- Joins the two sides of a spinning light ring through a toy's body, and turns them.
- Datum: x = 0 at the middle, along the axis (mm).
- Two metal tubes, bore 3.0, cover it from x = ±9.7 to ±50. They carry opposite poles at 3.7 V and must stay insulated.
- A gear hub fills x = -9.7 to -1.4. Its bore is 3.04 with two flats 2.16 apart.
- The ring's sockets close round the shaft in two halves, from ±50 to ±55, and take torque and pull.
- A magnet, 3 across and 1.5 thick, sits at x = 5.6, its face 3.1 from the axis and parallel to the flats.
- Torque: 7 mN m driving, 27 mN m when a hand forces the ring. Speed 600 rpm.
- Tubes and gear go on from the ends. Need: 100,000 a year.

The shaft has to insulate and carry torque at once, which rules out metal. Nylon with 30% glass is stiff enough and can be moulded complete.

The section is 2.9 mm round with two flats 2.2 mm apart, which drive both gear and ring. At 27 mN m the end necks see at most 27 / (0.22 × 2.2 × 1.7²) = 19 MPa of shear.

Pressing tubes over 40 mm of tight fit would be hard, so for them only the middle is tight: 3.08 mm across out to x = ±17, easing to 2.9 mm by ±18. The gear needs relief on the flats too: 2.2 mm apart all along, they would be 0.04 mm more than the gear's, and it would scrape along some 45 mm before it reaches its seat. So they are sunk to 2.1 mm apart from x = -50 to -11, easing back to 2.2 mm by -10. The gear is tight only on the 3.08 mm middle and over the end 5 mm, which stay at 2.2 mm for the ring's socket. The shaft's ends narrow to 2.1 mm, so that the gear starts without catching. A 4.2 mm barrel from x = -1.4 to 9.7 stops the gear on one side and a tube on the other.

Near each end a neck 1.2 mm long and 1.7 mm high gives the ring's sockets something to lock into. The magnet sits in a small boss on the barrel. Flats and magnet seat all face the mould's draw, so no slide is needed.

CAD program (build123d, mm):

```python
"""Core shaft."""

import math
from build123d import *

DRAFT = 1
SEAM = 24
ROD_IN, ROD_OUT = 9.7, 50
SUNK_FLATS, SUNK_END = 2.1, 10  # between the ring's seat and its own, the gear's flats slide free
CORE_D, CORE_FLATS, CORE_END, LAND_D, LAND_END, BARREL_D = 2.9, 2.2, 55, 3.08, 17, 4.2
NECK_X, NECK_L, NECK_H = 52, 1.2, 1.7  # ribs in the ring sides lock into the core's necks
MAGNET_X, MAGNET_D, MAGNET_T, MAGNET_R = 5.6, 3, 1.5, 3.1  # sweeps over the board's Hall sensor
HUB_END = -1.4


def lean(height, angle=DRAFT):
    return height * math.tan(math.radians(angle))


def both_sides(points):
    """A closed outline from its right half."""
    return [*points, *[(-x, *rest) for x, *rest in reversed(points) if x]]


def outline(points, inset=0.0):
    """A polygon, drawn in by inset; a point's third number rounds that corner."""
    with BuildSketch() as sketch:
        with BuildLine():
            Polyline(*[p[:2] for p in points], close=True)
        make_face()
        if inset:
            offset(amount=-inset, kind=Kind.INTERSECTION)
        for x, y, *radius in points:
            if radius and radius[0] > inset:
                fillet(sketch.vertices().sort_by_distance((x, y, 0))[0], radius[0] - inset)
    face = sketch.face()
    return face if face.normal_at().Z > 0 else -face


def slab(x0, x1, y0, y1, z0, z1):
    return Solid.make_box(abs(x1 - x0), abs(y1 - y0), abs(z1 - z0), Plane((min(x0, x1), min(y0, y1), min(z0, z1))))


def post(x, y, d, start, end, taper=0.0):
    """A round boss or hole along z, d across at start."""
    plane = Plane((x, y, start), z_dir=(0, 0, math.copysign(1, end - start)))
    return Solid.make_cone(d / 2, d / 2 - lean(abs(end - start), taper), abs(end - start), plane) if taper else Solid.make_cylinder(d / 2, abs(end - start), plane)


def axle(y, d, x0, x1, z=SEAM):
    """A round body or bore along x."""
    return Solid.make_cylinder(d / 2, abs(x1 - x0), Plane((min(x0, x1), y, z), x_dir=(0, 1, 0), z_dir=(1, 0, 0)))


def turned(points):
    """A body of revolution about z from its (r, z) outline."""
    return Solid.revolve(Plane.XZ * outline(points), 360, Axis.Z)


def bore(x, y, d, start, end, lead=0.2):
    """A hole along z with a lead-in at start."""
    way = math.copysign(1, end - start)
    return turned([(0, start), (d / 2 + lead, start), (d / 2, start + way * lead * 1.5), (d / 2, end), (0, end)]).moved(Pos(x, y))


def pair(*shapes):
    """The shapes and their mirror images on the left."""
    return [*shapes, *[s.mirror(Plane.YZ) for s in shapes]]


def core_necks():
    """What is left out of the core near its right end, above and below."""
    return [slab(NECK_X, NECK_X + NECK_L, -CORE_D / 2, CORE_D / 2, way * NECK_H / 2, way * (CORE_D / 2 + 0.1)) for way in (1, -1)]


# insulates the rods from each other and carries the torque by its flats; rods and gear are tight on the middle land only, but for the ring's seat that the gear passes at the left end
r, land = CORE_D / 2, LAND_D / 2
facing = Location(Plane((MAGNET_X, 0, 0), z_dir=(0, 1, 0)))
# what sinks one flat; its slope comes up through the full flat at SUNK_END and leads the gear on
low, high = SUNK_FLATS / 2, CORE_FLATS - SUNK_FLATS / 2
sunk = outline([(-ROD_OUT, low), (-SUNK_END - 1, low), (-SUNK_END + 1, high), (-ROD_OUT, high)])
sunk = Solid.extrude(sunk.moved(Pos(0, 0, -LAND_D)), Vector(0, 0, 2 * LAND_D))
with BuildPart() as part:
    with BuildSketch():
        add(outline(both_sides([(CORE_END, 0), (CORE_END, r - 0.4), (CORE_END - 0.6, r), (LAND_END + 1, r), (LAND_END, land)])))
    revolve(axis=Axis.X)
    Box(3 * CORE_END, CORE_FLATS, 2 * LAND_D, mode=Mode.INTERSECT)
    add([sunk, sunk.mirror(Plane.XZ)], mode=Mode.SUBTRACT)
    add(pair(*core_necks()), mode=Mode.SUBTRACT)
    # barrel between the gear and the right rod, with the magnet's seat
    add([axle(0, BARREL_D, HUB_END, ROD_IN, 0), facing * post(0, 0, MAGNET_D + 1.7, 0, MAGNET_R, DRAFT)])
    add(facing * bore(0, 0, MAGNET_D + 0.12, MAGNET_R, MAGNET_R - MAGNET_T, 0.1), mode=Mode.SUBTRACT)

result = part.part
```
